- Purpose: a tablet waits in an open-ended cup on the cover of a warm vessel. The cup swings over a hole and the tablet falls. This part guides the cup's lower end, and shuts the hole while the cup is parked.
- Datum: the swing axis, a 4 mm grooved pin that turns the part.
- Cup's foot: 30.4 mm outside, 26.4 mm inside, centred 31 mm from the axis.
- Hole: 26.4 mm, also 31 mm from the axis, 55° on from the parked cup.
- A turning 9.5 mm shaft stands 51.9 mm from the axis, 80° on from the parked cup. It must never be touched.
- The part runs 0.3 mm above the cover.
- Swing: 55° in about 0.2 s, with 0.01 N m available.
- Water vapour at 37 °C, dilute acid.
- 1,600 a year.

Everything happens in one plane, so a flat blade will do. Polypropylene sheet 2 mm thick is light enough for the small torque, slides on the cover if it touches, and stands both vapour and acid. Laser cutting needs no tool.

Acetal would slide and stand the vapour too, but not the acid: below about pH 4 it is attacked, and a splash of dilute hydrochloric acid is near pH 1 and grows stronger as it dries. Polypropylene is also lighter: the blade weighs 1.9 g, against 2.9 g in acetal.

One ring and one disc lie 55° apart on the 31 mm radius. The ring has a 30.7 mm bore for the cup's foot and a 2.5 mm rim. The disc is 29 mm across, so it laps the hole by 1.3 mm. Where the ring's bore cuts into the disc, the cup's own wall completes the cover.

The shaft limits the lap. The disc reaches 31 + 14.5 = 45.5 mm from the axis, and the shaft's near side lies at 47.1 mm, which leaves 1.6 mm.

A 10 mm arm joins the ring to the pin. The pin's hole is reamed to 3.97 mm, so the grooved pin grips and carries the blade round. Polypropylene creeps more than acetal, but the raised edges of the pin's grooves bite into it, and they have only 1.9 g to hold.

CAD program (FreeCAD, mm):

```python
"""Dose shutter, cut from polypropylene sheet."""

import math
import FreeCAD as App
import Part
from FreeCAD import Vector

CENTRE = Vector(0, 0, 0)

DOSE_ARM = 31
DOSE_SWING = 55
CUP_D = 32
CUP_BORE = 28
CUP_TAPER = 1.6
DOSE_HOLE = CUP_BORE - CUP_TAPER
SHUTTER_T, SHUTTER_LAP, SHUTTER_RIM, SHUTTER_ARM = 2, 1.3, 2.5, 10  # the cup's lower arm carries a blade that lies over the hole except while the tablet falls
DOSE_PIN_BORE = 3.97


def disc(r, at=CENTRE, seam=0):
    """Disc of the sheet's thickness, with its seam line at the given angle."""
    s = Part.makeCylinder(r, SHUTTER_T)
    s.Placement = App.Placement(at, App.Rotation(Vector(0, 0, 1), seam))
    return s


swing = math.radians(DOSE_SWING)
cup = Vector(DOSE_ARM, 0, 0)
blade = Vector(DOSE_ARM * math.cos(swing), DOSE_ARM * math.sin(swing), 0)
foot = CUP_D - CUP_TAPER + 0.3

# the seams lie inside the neighbouring pieces, so the outer walls stay whole
arm = Part.makeBox(DOSE_ARM, SHUTTER_ARM, SHUTTER_T, Vector(0, -SHUTTER_ARM / 2, 0))
shutter = arm.multiFuse([
    disc(SHUTTER_ARM / 2),
    disc(foot / 2 + SHUTTER_RIM, cup, 180),
    disc(DOSE_HOLE / 2 + SHUTTER_LAP, blade, DOSE_SWING / 2 - 90),
]).removeSplitter()
shutter = shutter.cut(disc(foot / 2, cup))
shutter = shutter.cut(disc(DOSE_PIN_BORE / 2))

result = shutter
Part.show(result)
```
